We need the link between the first two joints of a robot thumb, five a year. The first joint swings the thumb across the palm; the second bends it, about an axis square to the first.

Datum is the middle of the first hinge: x out along the thumb, y along its axis. The second hinge's middle lies at x = 32.5, y = -6, z = 2. Its axis runs along z, and the thumb beyond it leans 13 degrees toward negative y.

Both hinges arrive with the same tongue: 7 mm wide, 2.4 mm thick, round end 15 mm from its own axis, M2 screw at 11 mm, full-width leaf up to 7 mm. An actuator bracket stands 3 mm behind each axis on that screw, with a 1.52 mm peg 2.7 mm further from the axis. Behind is toward negative z at the first hinge, and toward negative y, square to the leaning thumb, at the second. The outer tongue must slide in with the first one fitted. The pad, 83 mm beyond the second axis, takes 8 N square to its face.

Two hinge seats stand square to each other and close together, so I make them two short arms that run into one another. It is milled from 7075 in an upright and a tilted set-up; the second gives the 13 degree lean.

Each arm is 10 mm wide and 4.2 mm thick, which brings the pocket walls up to the top of the tongue. The pockets have 0.04 mm of play a side, a flared mouth, a screw hole and a slot for the bracket's peg.

The outer seat is the critical one. At its screw the load's lever is 83 + 11 = 94 mm, so 8 N give 0.75 Nm. The two strips of 1.46 x 4.2 mm beside the pocket take it alone with 87 MPa. The first arm would stand in the way of the outer hinge, so I cut it back level with the top of that seat.

CAD program (build123d, mm):

```python
"""Thumb metacarpal. Two hinge seats, square to each other, on a hub."""

from functools import cache
from build123d import *

CLEAR = {2: 2.2, 2.5: 2.8, 3: 3.4, 4: 4.5, 5: 5.5}
HINGE_W = 10
BACK = 3
TONGUE_END = 15
TONGUE_W = 7
TONGUE_T = 2.4
SCREW_X = 11
SEAT_START = 7.5
SEAT_END = 16
SEAT_PLAY = 0.04
SEAT_MOUTH = 0.5
ARM_T = BACK + TONGUE_T / 2  # from an arm's back to the top of the tongue in it
PEG_X = 2.7
PEG_SLOT = 1.6
THUMB_KNUCKLE = (32.5, -6, 2)
THUMB_LEAN = 13
THUMB_HUB_END = 19
REVERSED = Rot(0, 0, 180)
THUMB_SEAT = Pos(*THUMB_KNUCKLE) * Rot(0, 0, -THUMB_LEAN) * Rot(-90, 0, 0)
DOWN = (Align.CENTER, Align.CENTER, Align.MAX)
FROM_LEFT = (Align.MIN, Align.CENTER)


@cache
def tongue_seat():
    """The pocket for a hinge half, the hole for its screw and the keyway for a bracket's peg, in that half's frame."""
    half, centre = TONGUE_W / 2 + SEAT_PLAY, TONGUE_END - TONGUE_W / 2
    with BuildPart() as seat:
        with BuildSketch(Plane.XY.offset(-TONGUE_T / 2)):
            with BuildLine():
                side = [(centre, half), (SEAT_START + SEAT_MOUTH, half), (SEAT_START - SEAT_MOUTH, half + 2 * SEAT_MOUTH)]
                Polyline(*side, *[(x, -y) for x, y in reversed(side)])
                ThreePointArc((centre, -half), (centre + half, 0), (centre, half))
            make_face()
        extrude(amount=TONGUE_T + SEAT_PLAY)
        with Locations((SCREW_X, 0, 0)):
            Cylinder(CLEAR[2] / 2, BACK, align=DOWN)
        with BuildSketch(), Locations((SCREW_X + PEG_X / 2, 0)):
            SlotCenterToCenter(PEG_X, PEG_SLOT)
        extrude(amount=-BACK)
    return seat.part


outer = THUMB_SEAT * REVERSED
with BuildPart() as bone:
    with BuildSketch(Plane.XY.offset(-BACK)):
        with Locations((SEAT_START, 0)):
            Rectangle(THUMB_HUB_END - SEAT_START, HINGE_W, align=FROM_LEFT)
    extrude(amount=ARM_T)
    with BuildSketch(Plane(outer).offset(-BACK)):
        with Locations((SEAT_START, 0)):
            Rectangle(SEAT_END + 1 - SEAT_START, HINGE_W, align=FROM_LEFT)
    extrude(amount=ARM_T)
    with BuildSketch(Plane(outer).offset(ARM_T - BACK)):  # way in for the thumb's hinge
        Rectangle(TONGUE_END + SEAT_MOUTH, 2 * HINGE_W, align=FROM_LEFT)
    extrude(amount=2 * HINGE_W, mode=Mode.SUBTRACT)
    for seat in (Location(), outer):
        add(seat * tongue_seat(), mode=Mode.SUBTRACT)

result = bone.part
```
